The lifting ram of a gantry robot is an upright square tube with a cable and an air hose inside. Its top end is open and needs a lid.

- Tube: 250 mm square outside, 8 mm wall, outer corners rounded to 16 mm, sawn off square.
- Job: keep tools, larger screws and other loose things from falling on the cable and hose. It needn't be dust-tight.
- The lid stays on for good; nobody needs to open it.
- No load but its own weight, at up to 1 m/s².
- Nothing may stand out past the tube's sides.
- Twelve a year.

A flat plate, welded on, is all this needs. I make it 246 mm square, 2 mm smaller than the tube on each side. It rests on 6 mm of the 8 mm wall, and the step that remains takes the weld without letting it stand far out. What does stand out past the tube's sides is ground flush; the weld that is left in the step is ample for the lid's own weight. The corners have a 14 mm radius, so the step runs evenly round the tube.

The plate has no vent hole. One of 20 mm in the middle would fail the lid's job: an M12 cap screw, with its 18 mm head, falls through it, and so does a hex key or a slim screwdriver. Nothing needs it: while the lid is welded on, hot air gets out through the two 25 mm holes in the tube's side where the cable and the hose come in later.

The plate is 6 mm S235, near the thickness of the wall it is welded to. It is laser-cut in one step and painted with the ram.

The part in CadQuery (millimetres):

```python
"""Ram cap."""

import cadquery as cq

END_CAP_T, END_CAP_INSET = 6, 4
RAM = 250
RAM_WALL = 8

a = RAM
b = RAM
wall = RAM_WALL

result = (
    cq.Workplane("XY")
    .rect(a - END_CAP_INSET, b - END_CAP_INSET)
    .extrude(END_CAP_T)
    .edges("|Z")
    .fillet(2 * wall - END_CAP_INSET / 2)
)
```
